This lid closes the side of a small sensor box under a drone and keeps the sensor from sliding out. The box's mouth is 57 × 25 mm outside with 3 mm corner radii and 1.8 mm walls, has 1.8 mm pilot holes at ±25 mm along and ±9 mm up from its middle, and the sensor's end lies 0.2 mm inside it. It comes off whenever a sensor is changed, meets grass and dust, and is needed 5,000 times a year.

Repeated removal and knocks from grass ask for a stiff, flat plate. PA6-GF30, 2 mm thick, stays flat between screws 50 mm apart, and it backs the sensor directly, so no clip is needed inside.

The outline follows the mouth. Four 2.5 mm holes pass 2.2 mm thread-forming screws with 0.3 mm to spare. That play lets the lid shift by 0.15 mm each way at a screw, which does no harm on a 1.8 mm wall. A lip 24 mm long and 1.5 mm deep reaches inside the upper wall with 0.2 mm of clearance. Before the screws go in it keeps the lid from riding up further than that, but not from dropping; the screws set the height, and once they are in the lip touches nothing. A second lip isn't needed, and this one leaves the sensor's end of the box free.

The outer edge is rounded to 0.8 mm, and the outside bears a raised ring 16 mm across. All of it draws in one direction, so the mould has no slides.

The part in OpenSCAD (millimetres):

```openscad
// Belly lid.

$fn = 96;
eps = 0.01;

LID_HOLE = 2.5;
DRAFT = 1;
POD = [57, 40, 25];
POD_WALL = 1.8;
POD_LID_T = 2;
POD_R = 3;
POD_LID_SCREW = [25, 9];

LID_EDGE = 0.8;
LIP_X = [-12, 12];
LIP_Y = [POD[2] / 2 - POD_WALL - 1.5, POD[2] / 2 - POD_WALL - 0.2];
LIP_H = 1.5;

POD_CORNERS = [for (i = [-1, 1], j = [-1, 1]) [i * POD_LID_SCREW[0], j * POD_LID_SCREW[1]]];

// A round post, which narrows by its draft on the way up; edge rounds its top.
module drafted_post(r, h, edge, steps = 24) {
    z = h - edge;
    x = r - z * tan(DRAFT) - edge / cos(DRAFT);
    rotate_extrude()
        polygon(concat(
            [[0, 0], [r, 0]],
            [for (i = [0 : steps])
                let (a = DRAFT + (90 - DRAFT) * i / steps)
                [x + edge * cos(a), z + edge * sin(a)]],
            [[0, h]]
        ));
}

module plate() {
    hull()
        for (i = [-1, 1], j = [-1, 1])
            translate([i * (POD[0] / 2 - POD_R), j * (POD[2] / 2 - POD_R), 0])
                drafted_post(POD_R, POD_LID_T, LID_EDGE);
}

module ring() {
    translate([0, 0, POD_LID_T])
        rotate_extrude()
            polygon([[6.3, -eps], [8, -eps], [8, 0], [7.8, 1], [6.5, 1], [6.3, 0]]);
}

// A bar between two x and two y, which narrows by its draft on the way down from z = 0.
module drafted_lip(x, y, h) {
    size = [x[1] - x[0], y[1] - y[0]];
    root = [for (s = size) s + 2 * eps * tan(DRAFT)];
    tip = [for (s = size) s - 2 * h * tan(DRAFT)];
    translate([(x[0] + x[1]) / 2, (y[0] + y[1]) / 2, eps])
        mirror([0, 0, 1])
            linear_extrude(height = h + eps, scale = [tip[0] / root[0], tip[1] / root[1]])
                square(root, center = true);
}

difference() {
    union() {
        plate();
        ring();
        drafted_lip(LIP_X, LIP_Y, LIP_H);  // lip under the box's upper wall
    }
    for (c = POD_CORNERS)
        translate([c[0], c[1], -eps])
            cylinder(h = POD_LID_T + 2 * eps, r = LID_HOLE / 2);
}
```
